- Purpose: carry the rotor of a drone's outrunner motor in two ball bearings, and centre the propeller hub.
- Datum: the top face of the rotor's cap; depths run down from it.
- Cap: 5.5 mm thick, bore 7.97 mm, to be pressed on the shaft.
- Bearings: 8 mm bore, 5 mm wide, at depths 5.5 to 10.5 and 20.5 to 25.5, with a loose sleeve between their inner rings.
- A washer under the lower bearing clamps both inner rings and the sleeve against the cap. It enters the lower ring by 0.5 mm and is held by an M4 x 8 screw, whose head seats 1.5 mm below the bearing.
- Propeller hub: lies on the cap, 4 mm thick, centre hole 10.1 mm; nothing may stand above it.
- Load: 50 N of thrust, pulling the cap upward, at up to 5,400 rpm. The propeller's torque passes from cap to hub directly.
- Outdoor air, no seals. Quantity: 12,000 a year.

Thrust tries to lift the cap off the shaft. I don't leave that to the press fit: a 10 mm head sits on top of the cap and holds it by its shape. The head is 3.5 mm high, so it also centres the hub and stays below its top face.

Below the head the shaft is a plain 8 mm journal for cap and bearings. It ends at a depth of 24.7 mm, 0.8 mm inside the lower ring. With the washer's 0.5 mm pilot in place a 0.3 mm gap remains, so the screw clamps the rings and not the shaft's end.

The M4 thread is 8.5 mm deep, and the screw engages about 5.7 mm of it. The 2 mm wall around it has an area of 38 mm², so 50 N adds only 1.3 MPa. Stainless steel 303 resists damp air without a coating that would spoil the fits, and it turns cleanly from bar.

The model, in FreeCAD:

```python
"""Motor shaft. Heights run up along z; the datum, the top face of the cap, is at z = 35."""

import FreeCAD as App
import Part
from FreeCAD import Vector

SHAFT_D = 8
BEARING_Z = (9.5, 24.5)
SHAFT_SHORT = 0.8
CAP_TOP = 35


def turned(profile):
    """Revolves (diameter, height) points about the z axis."""
    points = [Vector(d / 2, 0, z) for d, z in profile]
    face = Part.Face(Part.makePolygon(points + points[:1]))
    return face.revolve(Vector(0, 0, 0), Vector(0, 0, 1), 360)


SHAFT_OUTSIDE = [(SHAFT_D - 0.8, BEARING_Z[0] + SHAFT_SHORT), (SHAFT_D, BEARING_Z[0] + SHAFT_SHORT + 0.4), (SHAFT_D, CAP_TOP), (10, CAP_TOP), (10, CAP_TOP + 3), (9, CAP_TOP + 3.5)]

low, high = SHAFT_OUTSIDE[0][1], SHAFT_OUTSIDE[-1][1]
shaft = turned([(0, low), *SHAFT_OUTSIDE, (0, high)])
shaft = shaft.cut(Part.makeCylinder(4 / 2, 8.5, Vector(0, 0, low)))

result = shaft
Part.show(result)
```
